Four servos in each aircraft's wings sit behind covers that lie flush in the lower skin and carry the servo, so 240 covers are needed a year, for left and right wings. The skin's window is 65 x 67 mm, and behind it a box has an opening of 47 x 58 mm and screw holes for 2.2 mm screws on 55 x 54 mm. From the opening's middle, the ears of the 40 x 20 mm servo bear on a plane 6 mm across, with 2.9 mm screws 24 mm either way along and 9 and 19 mm in from the outer face; its 3 mm arm swings by up to 35 degrees in a plane at 19.5 mm, about a shaft 10 mm off the middle and 14 mm in, and pulls with up to 83 N.

With the servo mounted on the cover, four screws bring both out together. I sinter it from PA12, since posts, plate and slot then come as one piece, and paint it white.

The plate is 64 x 66 mm and 1.2 mm thick, which leaves 0.5 mm all round in the window. A second step of 46.4 x 57.4 mm drops into the box's opening; it places the cover for its screws and backs them up against the arm's pull.

Two posts of 10 x 6.8 mm stand 40.4 mm apart, so the 40 mm case fits between them and ties them together. They are 22.5 mm high, with 2.1 mm pilot holes.

The arm's slot is 4.4 mm wide, 0.7 mm clear on each side. At 35 degrees the arm passes the plate up to about 15 mm to the side of its shaft, and the slot has 17 mm on its short side. It is symmetrical, so one cover serves both wings.

The model, in CadQuery:

```python
"""Wing servo cover."""

import cadquery as cq

CLEAR = {2.2: 2.4, 3: 3.4, 4: 4.5, 5: 5.5}  # screw: clearance hole
PILOT = {2.2: 1.7, 2.9: 2.1}  # tapping screw: pilot hole
BASE = (True, True, False)


class STANDARD:  # standard servo case, holes on 48 x 10
    length = 40
    offset = 10
    ears = 54
    pitch = 48
    rows = (-5, 5)
    screw = 2.9
    face = 15


class WING_BAY:
    servo = STANDARD
    height = 14
    shift = 6
    cover = (64, 66)
    opening = (47, 58)
    screws = (55, 54)


COVER = 1.2
ARM_THICK = 3


def corners(across, along):
    return [(sx * across / 2, sy * along / 2) for sx in (-1, 1) for sy in (-1, 1)]


def servo_holes(servo):
    return [(end * servo.pitch / 2 - servo.offset, y) for end in (-1, 1) for y in servo.rows]


def both_sides(values):
    return [side * v for v in values for side in (1, -1)]


bay = WING_BAY

servo = bay.servo
part = cq.Workplane("XY").box(*bay.cover, COVER, centered=BASE).edges("|Z").fillet(3)
part = part.union(
    cq.Workplane("XY")
    .box(bay.opening[0] - 0.6, bay.opening[1] - 0.6, 2 * COVER, centered=BASE)
    .edges("|Z")
    .fillet(1.5)
)
post = (servo.ears - servo.length) / 2 - 0.2
part = part.union(
    cq.Workplane("XY")
    .pushPoints([(bay.shift - 5, y) for y in both_sides([servo.ears / 2 - post / 2])])
    .box(10, post, bay.height + max(servo.rows) + 3.5, centered=BASE)
)
part = part.cut(
    cq.Workplane("YZ")
    .workplane(offset=bay.shift)
    .pushPoints([(x + servo.offset, bay.height + y) for x, y in servo_holes(servo)])
    .circle(PILOT[servo.screw] / 2)
    .extrude(-10)
)
part = part.cut(
    cq.Workplane("XY")
    .center(bay.shift + servo.face - ARM_THICK / 2, 0)
    .slot2D(bay.opening[1] - 4, ARM_THICK + 1.4, 90)
    .extrude(3 * COVER)
)
part = part.cut(
    cq.Workplane("XY")
    .pushPoints(corners(*bay.screws))
    .circle(CLEAR[2.2] / 2)
    .extrude(3 * COVER)
)

result = part
```
